The front of a 1.6 kg floor robot rides on a swivelling roller, and this part holds it. Heights are above the floor, on the swivel axis.

The roller is 17 mm across and 15 wide, on a 3 mm steel axle 22 long. The fork turns in a round well, 36.5 mm across at its ceiling, which lies at 22 mm. A 7.6 mm recess in the ceiling leads up to the swivel socket's lower face at 25 mm, which takes the load. A 3 mm steel stem comes down through the socket and must be gripped firmly.

The robot meets door sills up to 10 mm high head on, with the roller trailing, and has to climb them. The load is 7 N at rest and 16 N when the whole robot lands on it. Hair and grit are usual. We build 20,000 a year.

A 10 mm sill is higher than the roller's axle, so the roller alone would stop dead. The fork's outside is therefore a skid: a slanted cone, 33 degrees steep in front, from 2.6 to 11 mm high. It lifts the nose until the roller can climb the rest.

Acetal slides well and springs well, and both matter here. The axle snaps up through a 2.8 mm throat into its seat, and the robot's weight then holds it there. The roller trails by 8 mm, so its sweep of 16.5 mm radius stays inside the well.

On top, a 6.4 mm hub has a 2.92 mm hole that grips the stem from 17 to 25 mm. A small land, 5 mm across, bears on the socket. At 16 N it sees about 1.6 MPa, and its small radius keeps swivel friction low. The moulding is hollowed to walls of about 1.6 mm.

The model, in CadQuery:

```python
"""Caster fork."""

from math import radians, sqrt, tan
import cadquery as cq

THIN = 1.6
DRAFT, RIB_DRAFT = 1.0, 0.6
LEAD_IN = 0.3  # chamfer at the mouth of a bore
CASTER_WELL_Z = 22
TRAIL, ROLLER_D, ROLLER_W, FORK_R = 8, 17, 15, 16.3
THROAT = 2.8  # the roller's 3 mm axle snaps through it
SKID_Z, SKID_Y, SKID, CHEEK_Z = (2.6, 11), 5, (11.5, 8.5), 4.8  # the fork's cone, 33 degrees steep in front; middle and half axes of its foot
STEM_D = 3
STEM_Z = (17, 41.3)
FORK_HUB_D = 6.4
SOCKET_ENDS = (25, 41)


def cone(d0, d1, z0, z1):
    return cq.Workplane(obj=cq.Solid.makeCone(d0 / 2, d1 / 2, z1 - z0, cq.Vector(0, 0, z0), cq.Vector(0, 0, 1)))


def rod(d, z0, z1):
    return cq.Workplane("XY", origin=(0, 0, z0)).circle(d / 2).extrude(z1 - z0)


def boss(d, root, tip, draft=RIB_DRAFT):
    """A drafted post or core pin that is d across at its tip."""
    return cone(d + 2 * (tip - root) * tan(radians(draft)), d, root, tip)


def across(points, x0, x1):
    """A side profile (y, z) drawn straight from x0 to x1."""
    return cq.Workplane("YZ", origin=(x0, 0, 0)).polyline(points).close().extrude(x1 - x0)


def fork_body(inset):
    """A slanted cone under a cylinder, drawn in by inset."""
    low, high = (z + 0.6 * inset for z in SKID_Z)
    skid = (
        cq.Workplane("XY", origin=(0, SKID_Y, low))
        .ellipse(SKID[0] - inset, SKID[1] - inset)
        .workplane(offset=high - low)
        .center(0, -SKID_Y)
        .circle(FORK_R - inset)
        .loft(ruled=True)
    )
    return skid.union(cone(2 * (FORK_R - inset), 2 * (FORK_R - inset) + 0.3, high, CASTER_WELL_Z - 0.6 + inset))


def roller_pocket(grow):
    """Its front wall leans over the roller, to leave room for the stem."""
    room = ROLLER_D / 2 + 0.8
    lean = ROLLER_D / 2 - TRAIL + (room + grow) * sqrt(2)
    y0, y1 = TRAIL - room - grow, 25 + grow
    mouth = cq.Sketch().rect(ROLLER_W + 1.2 + 2 * grow, y1 - y0).vertices().fillet(1 + grow)
    pocket = (
        cq.Workplane("XY", origin=(0, (y0 + y1) / 2, 2))
        .placeSketch(mouth)
        .extrude(ROLLER_D / 2 + room + grow - 2, taper=DRAFT)
    )
    return pocket.cut(across([(-10, lean - 10), (10, lean + 10), (-10, lean + 10)], -20, 20))


axle_z = ROLLER_D / 2
cheeks = cq.Workplane("XY", origin=(0, TRAIL, 2)).rect(40, 6).extrude(axle_z + 1, taper=DRAFT)
hub = boss(FORK_HUB_D, 2, SOCKET_ENDS[0] - 0.4)
hollow = (
    fork_body(THIN)
    .cut(roller_pocket(1.5))
    .cut(cheeks)
    .cut(hub)
    .cut(cq.Workplane("XY").rect(40, 40).extrude(CHEEK_Z + THIN))
)

fork = (
    fork_body(0)
    .cut(hollow)
    .union(boss(FORK_HUB_D, CASTER_WELL_Z - 2, SOCKET_ENDS[0] - 0.4))
    .union(rod(STEM_D + 2, CASTER_WELL_Z, SOCKET_ENDS[0]))  # a small land carries the load
    .cut(roller_pocket(0))
    .cut(across([(0, 2), (20, 2), (20, CHEEK_Z), (2.5, CHEEK_Z)], -20, 20))
)

bore_d = STEM_D - 0.08
fork = fork.cut(rod(bore_d, STEM_Z[0], SOCKET_ENDS[0] + 1)).cut(
    cone(bore_d - 0.2, bore_d + 2 * LEAD_IN + 0.1, SOCKET_ENDS[0] - LEAD_IN - 0.1, SOCKET_ENDS[0] + 0.05)
)

# The axle snaps up through a throat into its seat
axle = cq.Workplane("YZ", origin=(-11.3, TRAIL, axle_z)).circle(3.02 / 2).extrude(22.6)
throat = cq.Workplane("XY", origin=(0, TRAIL, 3)).rect(22.6, THROAT).extrude(axle_z - 3)
result = fork.cut(axle).cut(throat)
```
